- Holds a radar dome level on the head of a boat's mast.
- The mast post ends in a level rectangle, 65 mm fore and aft by 110 mm across inside, with aluminium walls: 3 mm in front and at the sides, 6 mm behind. The plate is fixed to it for good.
- The radar's axis lies 97.5 mm ahead of the middle of that rectangle, on the centreline.
- The radar has four tapped M8 holes, 16 mm deep, on 142 mm fore and aft by 233 mm across, centred on its axis. M8 x 20 bolts come from below.
- The dome is 489 mm across and weighs 7.4 kg.
- Another sensor stands below, with its top 32 mm under the post's end.
- Slams of 5 g, engine vibration, salt spray.
- 20 a year.

The radar hangs ahead of the post, so the plate is a short cantilever, and a scanner needs it stiff more than strong.

A flat plate of 5052-H32, 250 x 270 x 8 mm, is enough without ribs, and leaves the space below free for the other sensor. At 5 g the dome weighs 363 N, about 61 mm ahead of the post's front. That is 22 N m. Counting only a strip as wide as the post's head, 116 mm, it gives 18 MPa and about 0.1 mm of sag.

The thickness also suits the bolts. An M8 x 20 through 8 mm enters the radar by 12 mm and stops short of the 16 mm hole's end.

The plate's middle is 25 mm behind the radar's axis. It therefore covers the whole post head, with an edge for the weld, and still reaches 29 mm past the front bolts. The four 9 mm holes lie well outside the post, where a spanner gets at them.

It is laser-cut, with 20 mm corners.

CAD program (CadQuery, mm):

```python
"""Radar plate, drawn where it sits in the boat: x runs forward, y to port, z up.

The middle of the post's rectangle is at x = 652.5, y = 0; the post's end, under the plate, is at z = 1857.
"""

import cadquery as cq

CLEAR = {4: 4.5, 5: 5.5, 6: 6.6, 8: 9, 10: 11}
POST_TOP = 1857
RADAR_X = 750
RADAR_HOLES = (142, 233)
RADAR_PLATE, RADAR_PLATE_X, RADAR_PLATE_T = (250, 270), 725, 8

result = (
    cq.Workplane("XY", origin=(RADAR_PLATE_X, 0, POST_TOP))
    .rect(*RADAR_PLATE)
    .extrude(RADAR_PLATE_T)
    .edges("|Z")
    .fillet(20)
    .faces(">Z")
    .workplane(origin=(RADAR_X, 0, POST_TOP))
    .rarray(*RADAR_HOLES, 2, 2)
    .hole(CLEAR[8])
)
```
